- Fixes a short torch arm to the end of a welding boom, so that the whole torch head can be taken off.
- Datum: the centre of the boom's end plate.
- The end plate is 132 mm wide and has four M12 threads, 76 mm apart across and 56 mm in height.
- A cable grommet, 46 mm across, sits 72 mm below the centre and must stay free.
- The arm is a 40 mm square steel tube with a 4 mm wall, welded on at the centre. Its far end is closed by welding.
- Load: a jammed torch slide can push up or down with 600 N, 420 mm in front.
- Indoors, near spatter.
- Forty a year.

The jammed slide brings 600 × 0.42 = 252 N m. Levered about the plate's edge, 76 mm from the far pair of screws, that is 1.7 kN a screw, far below what an M12 holds.

A flat plate is enough: 10 mm S235, laser-cut with all its holes, weldable to the tube and needing no machining. The screws pull only 8 mm outside the tube's face, but the edge on which the plate levers lies 28 mm outside the opposite face and bears the same 3.3 kN. There the plate bends most, with 3.3 kN × 28 mm = 92 N m, which is about 48 MPa over its 116 mm width. Even if only a strip as wide as the tube, 40 mm, took it all, that would be about 140 MPa, below the 235 MPa at which the steel yields.

- The outline is 116 × 96 mm, which leaves 20 mm from each screw's centre to the edges. The lower edge lies 48 mm below the centre and clears the grommet by 1 mm.
- The four holes are 13.5 mm, so the arm can be squared up before tightening.
- A fifth hole of the same size, in the middle, vents the tube while its ends are welded shut.

CAD program (CadQuery, mm):

```python
"""Arm flange."""

import cadquery as cq

CLEAR = {3: 3.4, 4: 4.5, 5: 5.5, 6: 6.6, 8: 9, 10: 11, 12: 13.5, 16: 17.5, 20: 22}  # ISO 273
TIP_BOLTS = (76, 56)
ARM_PLATE_T = 10
ARM_FLANGE = (116, 96)

result = (
    cq.Workplane("XY")
    .box(*ARM_FLANGE, ARM_PLATE_T, centered=(True, True, False))
    .edges("|Z")
    .fillet(10)
    .faces(">Z")
    .workplane(origin=(0, 0, ARM_PLATE_T))
    .rarray(*TIP_BOLTS, 2, 2)
    .hole(CLEAR[12])
    .faces(">Z")
    .workplane(origin=(0, 0, ARM_PLATE_T))
    .hole(CLEAR[12])  # the middle hole vents the arm
)
```
